- Body of a small steering servo: holds motor, gear pins, output bearing, angle sensor and board, and sheds the heat of up to 15.5 W.
- Datum: middle of the servo's underside, z up, mm. Covers of 41 x 20 rest against it at z 3.75 and 15.5. The upper one has a recess of 39.26 x 18.66 and closes on a 0.7 O-ring.
- Motor 17 dia x 14: axis (-10.7, 0), mounting face z 20.1, pilot 4, two countersunk M1.6 screws at radius 5.6, 55 and 235 degrees from +x.
- Gear pins: (-13.26, 3.70) and (-7.26, -1.96), feet 2.02, collars on z 21; (0.6, 0), 1.5 dia, foot at z 12.8, with a 4.64 pinion turning from z 15.9.
- Output axis (10.8, 0): bearing bore 6, underside z 16. Sensor below: face z 13, bush 4, M1.6 screw at (4.2, 0).
- Stop pin 1.5 dia at radius 6.4, tip z 14: stop it at 95 degrees each way against 1.27 N m.
- Board's top z 5.2; M2 screws at (±18.1, ±7.8); lead grommet 5.6 wide in the +x end.
- 3,000 a year.

The case must hold gear centres and lead heat away, so it is milled from 6061-T6 and anodised black. All shaft seats are cut from above in one set-up, so the centres do not depend on re-clamping.

- The motor stands in a 17.1 bore under a 0.9 roof. Its 18.4 tower is cut flat to 15.6 along the case. Left round, it would reach x -1.5, and the pinion's tips are at -1.72. The flats open the bore, so the motor's can stands out through them to x -2.2, 0.48 clear of the tips.
- The output boss is 5.985 outside, so the bearing slides on, and 4.0 inside for the sensor's bush. That leaves a wall of 1 mm.
- The stop is an arc groove in the deck, 1.7 wide and deep. Its end takes 1.27 / 0.0064 = 198 N on 1.5 x 1.5 mm, about 90 MPa.
- A 0.6 ledge at z 5.2 locates the board.
- Three grooves, 0.5 deep, add about a quarter to the side area but hardly any cooling, as air stands still in a slot 0.8 wide. They leave at least 0.75 of wall beside the motor.
- The case cannot shed 15.5 W for long. The closed servo has about 5,000 mm² outside; at 15 W/m²K, 15.5 W would settle some 200 K above the air, and the 4 W of holding the rated 0.42 N m at about 53 K. A stall warms the servo's 48 g by some 27 K in a minute, but the heat starts in the motor, whose 15 g take only about 7 J/K: before the case draws it off, 15.5 W warms them by some 2 K a second, and the winding faster still. So the board's designer is asked to let the controller cut a stall to the rated torque within 5 s, with all stalls in any one minute counted together. Stalling and holding then give at most (5 x 15.5 + 55 x 4) / 60 = 5 W on average, which the case sheds at some 66 K above the air; how hot the winding is after those 5 s is still to be measured.

CAD program (CadQuery, mm):

```python
"""Middle case."""

import math
import cadquery as cq

CASE_L, CASE_W, CORNER_R, EDGE = 41, 20, 1.5, 0.2
SEAM_Z, SHOULDER_Z, DECK_Z = 3.75, 14.3, 15.5
SPIGOT_L, SPIGOT_W, SPIGOT_R = 39.2, 18.6, 1.4  # carries the upper seam's O-ring, and locates the gear cover
GROOVE_Z, GROOVE_PITCH, GROOVES = 6.1, 2, 3
GROOVE_W, GROOVE_DEPTH, GROOVE_BEVEL = 0.8, 0.5, 0.25
SCREW_X, SCREW_Y, SCREW_CLEAR = 18.1, 7.8, 2.2
TOWER_D, TOWER_L, TOWER_W, TOWER_Z = 18.4, 15.6, 18, 21
BAY_X0, BAY_X1, BAY_Y, BAY_DIAGONAL, BAY_R = -19.5, 18.9, 9, 23.2, 2.6  # board bay
LEDGE, LEDGE_Z = 0.6, 5.2
POCKET_X0, CEILING_Z = 2, 13  # room of the sensor
HOLLOW_X0, HOLLOW_Z = -13.3, 12  # keeps the case off the board's tracks
MOTOR_X = -10.7
MOTOR_BORE = 17.1
ROOF_Z = 20.1
PILOT_D = 4
MOTOR_SCREW_R, MOTOR_SCREW_ANGLE, MOTOR_SCREW_SINK = 5.6, 55, 2.6
SMALL_THREAD = 1.6
SMALL_CLEAR = 1.7
SHIFT = 0.4
MOTOR_PINION, WHEEL_1 = (0.3, 9, SHIFT), (0.3, 21, -SHIFT)  # each gear: module, teeth, profile shift
PINION_1, WHEEL_2 = (0.3, 10, SHIFT), (0.3, 45, -SHIFT)
PINION_2, WHEEL_3 = (0.3, 10, SHIFT), (0.3, 44, -SHIFT)
PINION_3, OUTPUT_WHEEL = (0.4, 9, SHIFT), (0.4, 42, -SHIFT)
OUTPUT_X, GEAR_2_ANGLE = 10.8, 194
PIN_D = 1.5
PIN_GRIP = 0.02
LONG_PIN_Z = 12.8
PIN_FOOT_D = 2
LEAD_IN = 0.15
OUTPUT_Z = 16
BEARING_BORE = 6
BOSS_PLAY = 0.015
BOSS_SHOULDER_D, BOSS_Z = 7, 18.4
STOP_R, STOP_GROOVE_W, STOP_GROOVE_DEPTH = 6.4, 1.7, 1.7
TRAVEL, OVERRUN = 90, 5  # the controller's range, and from there to the stops; the motor brakes from full speed within 4 degrees
PIN_SEAT_LEAD_IN = 0.1
POT_BUSH = 4
POT_EAR = 6.6
GROMMET_W = 5.6
GROMMET_TOP_Z = 8.7


def polar(centre, radius, angle):
    return centre[0] + radius * math.cos(math.radians(angle)), centre[1] + radius * math.sin(math.radians(angle))


def heading(a, b):
    return math.degrees(math.atan2(b[1] - a[1], b[0] - a[0]))


def centres(pinion, wheel):
    return pinion[0] * (pinion[1] + wheel[1]) / 2


def third_corner(a, b, from_a, from_b):
    """The point that lies from_a from a and from_b from b, left of the line from a to b."""
    base = math.dist(a, b)
    return polar(a, from_a, heading(a, b) + math.degrees(math.acos((base**2 + from_a**2 - from_b**2) / (2 * base * from_a))))


MOTOR_AT, OUTPUT_AT = (MOTOR_X, 0), (OUTPUT_X, 0)
GEAR_3_AT = polar(OUTPUT_AT, centres(PINION_3, OUTPUT_WHEEL), 180)
GEAR_2_AT = polar(GEAR_3_AT, centres(PINION_2, WHEEL_3), GEAR_2_ANGLE)
GEAR_1_AT = third_corner(MOTOR_AT, GEAR_2_AT, centres(MOTOR_PINION, WHEEL_1), centres(PINION_1, WHEEL_2))
LIMIT = TRAVEL + OVERRUN
STOP_ARC = LIMIT - math.degrees((STOP_GROOVE_W - PIN_D) / 2 / STOP_R)
CASE_SCREWS = [(sx * SCREW_X, sy * SCREW_Y) for sx, sy in ((-1, -1), (1, -1), (1, 1), (-1, 1))]
MOTOR_SCREWS = [polar((0, 0), MOTOR_SCREW_R, MOTOR_SCREW_ANGLE + turn) for turn in (0, 180)]
POT_SCREW_AT = (OUTPUT_X - POT_EAR, 0)


def bay_corners():
    """Corners of the board bay: a rectangle cut off diagonally round the four screw posts."""
    x0, x1, y, diagonal = BAY_X0, BAY_X1, BAY_Y, BAY_DIAGONAL
    half = [(x1, diagonal - x1), (diagonal - y, y), (y - diagonal, y), (x0, diagonal + x0)]
    return half + [(u, -v) for u, v in reversed(half)]


def pocket_corners(x0):
    """Corners of the sensor's room, which leaves a ledge for the board along the sides."""
    y, diagonal = BAY_Y - LEDGE, BAY_DIAGONAL
    half = [(BAY_X1, diagonal - BAY_X1), (diagonal - y, y), (x0, y)]
    return half + [(u, -v) for u, v in reversed(half)]


def level(z, at=(0, 0)):
    return cq.Workplane("XY", origin=(*at, z))


def rounded_prism(corners, radius, z0, z1):
    return level(z0).polyline(corners).close().extrude(z1 - z0).edges("|Z").fillet(radius)


def rounded_block(length, width, radius, z0, z1):
    return level(z0).rect(length, width).extrude(z1 - z0).edges("|Z").fillet(radius)


def rim(part, z):
    """The outer edges of the largest level face at that height."""
    faces = part.faces("|Z").filter(lambda f: abs(f.Center().z - z) < 0.001).vals()
    return part.newObject(max(faces, key=lambda f: f.Area()).outerWire().Edges())


# walls with their cooling grooves
case = rounded_block(CASE_L, CASE_W, CORNER_R, SEAM_Z, SHOULDER_Z)
case = rim(case, SHOULDER_Z).chamfer(EDGE)
for k in range(GROOVES):
    z = GROOVE_Z + k * GROOVE_PITCH
    core = rounded_block(
        CASE_L - 2 * GROOVE_DEPTH, CASE_W - 2 * GROOVE_DEPTH, CORNER_R - GROOVE_DEPTH, z, z + GROOVE_W
    )
    case = case.cut(level(z).rect(CASE_L + 2, CASE_W + 2).extrude(GROOVE_W).cut(core))
    case = rim(case, z).chamfer(GROOVE_BEVEL)

# deck and motor tower
case = case.union(rounded_block(SPIGOT_L, SPIGOT_W, SPIGOT_R, SHOULDER_Z, DECK_Z))
tower = (
    level(DECK_Z, MOTOR_AT)
    .circle(TOWER_D / 2)
    .extrude(TOWER_Z - DECK_Z)
    .intersect(level(DECK_Z, MOTOR_AT).rect(TOWER_L, TOWER_W).extrude(TOWER_Z - DECK_Z))
)
case = case.union(tower)

# boss of the lower bearing
case = case.union(level(DECK_Z, OUTPUT_AT).circle(BOSS_SHOULDER_D / 2).extrude(OUTPUT_Z - DECK_Z))
case = case.union(level(DECK_Z, OUTPUT_AT).circle((BEARING_BORE - BOSS_PLAY) / 2).extrude(BOSS_Z - DECK_Z))
case = rim(case, BOSS_Z).chamfer(2 * LEAD_IN)

# board bay, sensor room, motor bore and the lead's notch
case = case.cut(rounded_prism(bay_corners(), BAY_R, SEAM_Z, LEDGE_Z))
case = case.newObject(case.faces("<Z").val().innerWires()[0].Edges()).chamfer(LEAD_IN)
for x0, z in ((POCKET_X0, CEILING_Z), (HOLLOW_X0, HOLLOW_Z)):
    case = case.cut(rounded_prism(pocket_corners(x0), BAY_R, LEDGE_Z, z))
case = case.cut(level(SEAM_Z, MOTOR_AT).circle(MOTOR_BORE / 2).extrude(ROOF_Z - SEAM_Z))
case = case.cut(
    level(0, (CASE_L / 2, 0)).rect(2 * (CASE_L / 2 - BAY_X1) + 1, GROMMET_W).extrude(GROMMET_TOP_Z)
)

# groove of the stop pin
inner_r, outer_r = STOP_R - STOP_GROOVE_W / 2, STOP_R + STOP_GROOVE_W / 2
first_end = polar(polar((0, 0), STOP_R, -STOP_ARC), STOP_GROOVE_W / 2, -STOP_ARC - 90)
last_end = polar(polar((0, 0), STOP_R, STOP_ARC), STOP_GROOVE_W / 2, STOP_ARC + 90)
stop_groove = (
    level(DECK_Z, OUTPUT_AT)
    .moveTo(*polar((0, 0), outer_r, -STOP_ARC))
    .threePointArc((outer_r, 0), polar((0, 0), outer_r, STOP_ARC))
    .threePointArc(last_end, polar((0, 0), inner_r, STOP_ARC))
    .threePointArc((inner_r, 0), polar((0, 0), inner_r, -STOP_ARC))
    .threePointArc(first_end, polar((0, 0), outer_r, -STOP_ARC))
    .close()
    .extrude(-STOP_GROOVE_DEPTH)
)
case = case.cut(stop_groove)

# holes
case = (
    case.copyWorkplane(level(TOWER_Z, MOTOR_AT))
    .pushPoints([(0, 0)])
    .hole(PILOT_D, TOWER_Z - ROOF_Z)
    .pushPoints(MOTOR_SCREWS)
    .cskHole(SMALL_CLEAR, MOTOR_SCREW_SINK, 90, TOWER_Z - ROOF_Z)
)
case = (
    case.copyWorkplane(level(TOWER_Z))
    .pushPoints([GEAR_1_AT, GEAR_2_AT])
    .cskHole(PIN_FOOT_D, PIN_FOOT_D + 2 * PIN_SEAT_LEAD_IN, 90, TOWER_Z - ROOF_Z)
)
case = (
    case.copyWorkplane(level(DECK_Z))
    .pushPoints([GEAR_3_AT])
    .cskHole(PIN_D - PIN_GRIP, PIN_D + 2 * LEAD_IN, 90, DECK_Z - LONG_PIN_Z)
)
case = (
    case.copyWorkplane(cq.Workplane(cq.Plane((*OUTPUT_AT, CEILING_Z), (1, 0, 0), (0, 0, -1))))
    .pushPoints([(0, 0)])
    .cskHole(POT_BUSH, POT_BUSH + 4 * LEAD_IN, 90, BOSS_Z - CEILING_Z)
)
case = (
    case.copyWorkplane(level(DECK_Z))
    .pushPoints([POT_SCREW_AT])
    .hole(SMALL_THREAD, DECK_Z - CEILING_Z)
    .pushPoints(CASE_SCREWS)
    .hole(SCREW_CLEAR)
)

result = case
```
